If a bottle breaks in the tray on top of a laboratory cabinet, the liquid leaves through this spout into the user's hose.
- Datum: the centre of a 6 mm drain hole in the tray's rear wall. The tray is vacuum-formed ABS. The wall leans, so the hole's axis falls 4° towards the outside. The wall is flat to 6.9 mm below the datum, where its bend into the floor begins, with a radius of 6 mm.
- The cabinet's rear panel has its outer face 20.7 mm from the datum. Its window, 42.5 mm wide and 29 mm high, is centred sideways on the hole; its lower edge is 10.6 mm below the datum.
- The hose is soft, 8 mm bore with a 1 mm wall. Users push it on and pull it off through the window.
- Drips from the joint must fall outside the cabinet, because electrics lie below.
- Liquids: salty buffers, 1 M sodium hydroxide, 20% ethanol.
- 600 a year; the budget allows a mould.

Two jobs share one moulding: a spigot for the hose and a gutter beneath it for whatever leaks at the joint.

The spigot reaches out 16 mm and ends 4.6 mm inside the panel's face, where a hand can still push a hose on. It grows from 8.8 mm at the tip to 9.5 mm, so an 8 mm hose stretches and grips. The gutter reaches out 24 mm and ends about 3 mm outside the panel. It falls with the tray's wall, so drips run out by themselves. At least 1.25 mm between spigot and gutter leaves room for the hose's wall.

ABS is the tray's own plastic, so the plate can be cemented on, with about 420 mm² on the flat wall and no screw holes to leak. The plate's lowest 1.6 mm stands over the wall's bend; there the cement, 0.2 mm thick elsewhere, must fill up to 0.4 mm.

The part is moulded with its parting line at the back of the plate. Everything tapers away from there, and the core's pin forms the bore, 6 mm narrowing to 5.6. Walls are 1.2 to 2 mm thick.

CAD program (build123d, mm):

```python
"""Drain spout. A hose spigot over a drip gutter, on a plate that is bonded to the tray.

The origin is the bore's centre on the plate's back; z points out along the hole's axis, y up the wall."""

from build123d import *

WINDOW = (42.5, 29)
DRAIN_D = 6
SPOUT_H = 16
CUT = Mode.SUBTRACT


def turned(steps, mode=Mode.ADD):
    """Revolves (diameter, z) steps about z at each current location."""
    points = [(0, 0, steps[0][1]), *[(d / 2, 0, z) for d, z in steps if d], (0, 0, steps[-1][1])]
    add(Solid.revolve(Face(Wire.make_polygon(points)), 360, Axis.Z), mode=mode)


def between(x0, x1, y0, y1):
    with Locations((x0, y0)):
        Rectangle(x1 - x0, y1 - y0, align=Align.MIN)


def corners(sketch, *points):
    return [sketch.vertices().sort_by_distance((*p, 0))[0] for p in points]


with BuildPart() as spout:
    with BuildSketch():
        between(-WINDOW[0] / 2, WINDOW[0] / 2, -8.5, 2)
        Circle(8)
    extrude(amount=2, taper=1)
    turned([(9.5, 2), (8.8, SPOUT_H)])
    with BuildSketch(Plane.XY.offset(2)) as gutter:
        Polygon((-11.5, 1.5), (-11.5, -8), (11.5, -8), (11.5, 1.5), (9.5, 1.5), (9.5, -6), (-9.5, -6), (-9.5, 1.5), align=None)
        fillet(corners(gutter, (-11.5, -8), (11.5, -8)), 3.5)
        fillet(corners(gutter, (-9.5, -6), (9.5, -6)), 1.5)
    extrude(amount=22, taper=1)
    turned([(DRAIN_D, 0), (DRAIN_D - 0.4, SPOUT_H)], CUT)

result = spout.part
```
